- Job: a ring round the foot of an indoor robot that gives way when it touches something, so that switches can sense it. It moves 5 mm fore and aft, against 29 N of spring force at the end.
- Datum: robot's centre on the floor; x across, y rearward, mm.
- It rests on four posts at (±234, ±120), with shoulders at z 81 and 8 mm pins above.
- Steel lugs hang under it on M4 screws at (±40, ±242); at the end of travel they pass the blow on to the chassis.
- A self-adhesive rubber safety edge, z 52 to 74, runs right round it. Its 2.5 mm lead goes in at x 94 in front and up at (94, −240).
- It is lowered over wheels and castor tables: brakes reach x ±247 within y ±52, tyres x ±225 within y ±89, tables 66 mm square round (±134, ±196), turned so that their outer corners lie at (±174, ±215) and (±115, ±236), with feet out to (±208, ±134).
- The housing above, 524 by 520 mm, starts at z 87; the ring must stand out beyond it.
- Room: 600 by 600 mm, above z 40.
- 1,000 a year.

The ring is more than half a metre across but takes only about 30 N to push to the end of its travel. For that a 3 mm ABS shell, vacuum formed over one tool and then routed, is enough.

A harder blow still reaches the steel lugs through the ring's skirt, top and M4 screws. A 160 mm length of skirt, pushed 20 mm below the top, yields at about 480 N (40 MPa × 240 mm³ / 20 mm). The empty robot, 62 kg at 1.2 m/s, brings 45 J, and the springs take only 0.07 J. So a bump at full speed can crack the ring, and it must be looked over after one.

It is a tray turned upside down: a flat top at z 84 and a skirt down to z 45. The skirt flares by 3 degrees so that it leaves the tool, and gives the rubber edge a smooth path all round. At about 550 by 560 mm it stays outside the housing even when pushed in 5 mm.

One large opening is routed in the top. It steps round brakes, tyres and castor tables, so the ring drops over the chassis before the deck is fitted. The deck is 440 mm long and would not pass the opening, which is 432 mm long in the middle. Beside the brakes only about 23 mm of top is left.

The slots for the posts are 9 mm wide and 20 mm long. The pins can move 6 mm each way, so they only guide and never end the travel.

CAD program (CadQuery, mm):

```python
"""Bumper."""

import math
import cadquery as cq

SIDES = (-1, 1)
FRONT, REAR = -1, 1
CLEAR = {3: 3.4, 4: 4.5, 5: 5.5, 6: 6.6, 8: 9}  # clearance holes, ISO 273 medium
WALL = 3
SEAM_DRAFT = 2.6  # degrees, seen from above, by which the sides lean in from y = 0 toward front and rear
BUMPER_ROW, BUMPER_BOTTOM, BUMPER_R = (84, 274, 278, 278, 3.35, 3.35), 45, 9
BUMPER_TRAVEL, BUMPER_PIN, BUMPER_PLAY = 5, 8, 1
BUMPER_OPENING = [(251, 58, 6), (231, 58, 6), (231, 97, 6), (212, 97, 6), (212, 140, 10), (200, 214, 10), (118, 252, 10), (98, 216, 10)]  # a quarter of it, round brake, tyre and castor mount
EDGE_LEAD, EDGE_LEAD_HOLE = (94, -240, 63), 5
BUMPER_POSTS = [(s * 234, e * 120) for s in SIDES for e in SIDES]
LUG_SCREWS = [(s * 40, e * 242) for s in SIDES for e in SIDES]


def tan(degrees):
    return math.tan(math.radians(degrees))


def all_round(quarter):
    """Points of an outline that is symmetric both ways, from the corners of its right rear quarter."""
    right = [(x, -y) for x, y, r in quarter[::-1]] + [(x, y) for x, y, r in quarter]
    return right + [(-x, y) for x, y in right[::-1]]


def plan(row, inset, z):
    """One level section of the skin, moved inward by inset."""
    _, half, front, rear, front_full, rear_full = row
    halves = []
    for side, length, full in ((FRONT, front, front_full), (REAR, rear, rear_full)):
        def point(turn):
            c, s = math.cos(turn), abs(math.sin(turn))
            reach = (abs(c) ** full + s ** full) ** (-1 / full)
            return cq.Vector((half - length * reach * s * tan(SEAM_DRAFT)) * reach * c, side * length * reach * s, z)
        points = []
        for k in range(33):
            turn = k * math.pi / 32
            along = (point(turn + 0.001) - point(turn - 0.001)).normalized() if 0 < k < 32 else cq.Vector(0, side * math.cos(turn), 0)
            points.append(point(turn) - cq.Vector(along.y, -along.x, 0) * (side * inset))
        halves.append(points)
    spline = cq.Edge.makeSpline(halves[1][:-1] + halves[0][:0:-1], periodic=True, parameters=list(range(65)))
    return cq.Wire.assembleEdges([spline])


def bumper_body(inset=0):
    top, low = BUMPER_ROW[0], BUMPER_BOTTOM - 10
    body = cq.Solid.makeLoft([
        plan(BUMPER_ROW, inset - (top - low) * tan(3), low),
        plan(BUMPER_ROW, inset - inset * tan(3), top - inset),
    ])
    return cq.Workplane(obj=body).faces(">Z").edges().fillet(BUMPER_R - inset)


def bumper_openings():
    height = BUMPER_ROW[0] + 1
    openings = cq.Workplane("XY").polyline(all_round(BUMPER_OPENING)).close().extrude(height)
    for x, y, radius in BUMPER_OPENING:
        openings = (
            openings.edges("|Z")
            .filter(lambda e: math.hypot(abs(e.Center().x) - x, abs(e.Center().y) - y) < 0.01)
            .fillet(radius)
        )
    slots = (
        cq.Workplane("XY")
        .pushPoints(BUMPER_POSTS)
        .slot2D(2 * BUMPER_TRAVEL + BUMPER_PLAY + BUMPER_PIN + BUMPER_PLAY, BUMPER_PIN + BUMPER_PLAY, 90)  # they only guide: the steel lugs end the travel
        .extrude(height)
    )
    return openings.union(slots)


top_holes = cq.Workplane("XY", origin=(0, 0, BUMPER_ROW[0] + 1))
lug_holes = top_holes.pushPoints(LUG_SCREWS).circle(CLEAR[4] / 2).extrude(-2 * WALL - 1)
lead_top_hole = top_holes.pushPoints([EDGE_LEAD[:2]]).circle(EDGE_LEAD_HOLE / 2).extrude(-2 * WALL - 1)
lead_skirt_hole = cq.Workplane("XZ", origin=EDGE_LEAD).circle(EDGE_LEAD_HOLE / 2).extrude(50)

result = (
    bumper_body()
    .cut(bumper_body(WALL))
    .cut(cq.Workplane("XY").box(700, 700, BUMPER_BOTTOM, centered=(True, True, False)))
    .cut(bumper_openings())
    .cut(lug_holes)
    .cut(lead_top_hole)
    .cut(lead_skirt_hole)
)
```
